A sanding spindle turns at 1,600 rpm in plaster dust, and its bearing needs a clean running surface for a lip seal. The same part holds the bearing's inner ring against the spindle's shoulder and gives the sanding plate's nut a seat.

Measured down from the bearing's lower face:

- felt washer, 20 mm bore, from 1 to 2 mm;
- lip seal for a 20 mm shaft, from 2 to 7 mm;
- seat for the plate's nut at 9 mm; the nut is tightened by the work, up to 3.2 Nm.

The spindle has an M14 × 2 thread below the bearing (15 mm bore, inner ring about 20 mm outside). It must be possible to tighten and undo the part with a spanner while the seal is in place. 20,000 are needed a year.

Dust that gets under a seal's lip cuts a groove in soft steel, so the outside must be hard and ground. Hardened and ground 20 mm shafting is sold with just that surface. The race is cut from it and the skin left as bought, which saves a hardening and a grinding step. The core stays soft enough to bore and tap M14.

Its length is 9 mm, from the bearing to the nut's seat. Both outer edges have 0.5 mm chamfers to lead the seal's lip on. At the lower end, where the seal goes on, they are not enough: the chamfer narrows the race only to 19 mm, where a 20 mm seal wants about 18 mm, and the spanner's slot leaves sharp corners that can nick the lip. The seal is therefore pushed on over a thin, tapered sleeve, a fitting tool that rests on the race's lower face. It reaches 1.8 mm up the race, so it covers the slot and ends 0.2 mm short of the seal's place. There it is 20 mm inside and 20.5 mm outside; below the race its bore narrows to clear the M14 thread, and its outside tapers to 17.5 mm at the tip, beyond the spindle's end. Once the seal is home, the sleeve is drawn out downward.

For the spanner, a slot 3 mm wide and 1.5 mm deep crosses the lower face. The seal begins 2 mm above that face, so the slot ends 0.5 mm short of it and stays within reach when the seal is fitted.

CAD program (CadQuery, mm):

```python
"""Seal race. z runs up from the nut's seat; the bearing's lower face is at z = 9."""

import cadquery as cq

RACE_D = 20
RACE_L = 9
RACE_SLOT = (3, 1.5)  # across its lower face, for a peg spanner; a sleeve covers it while the seal goes on

race = (
    cq.Workplane("XY")
    .circle(RACE_D / 2)
    .extrude(RACE_L)
    .faces("<Z or >Z")
    .edges()
    .chamfer(0.5)
    .faces(">Z")
    .workplane()
    .hole(14)  # M14; the seal's lip runs outside
)
slot = cq.Workplane("XY").box(RACE_D + 2, RACE_SLOT[0], RACE_SLOT[1], centered=(True, True, False))

result = race.cut(slot)
```
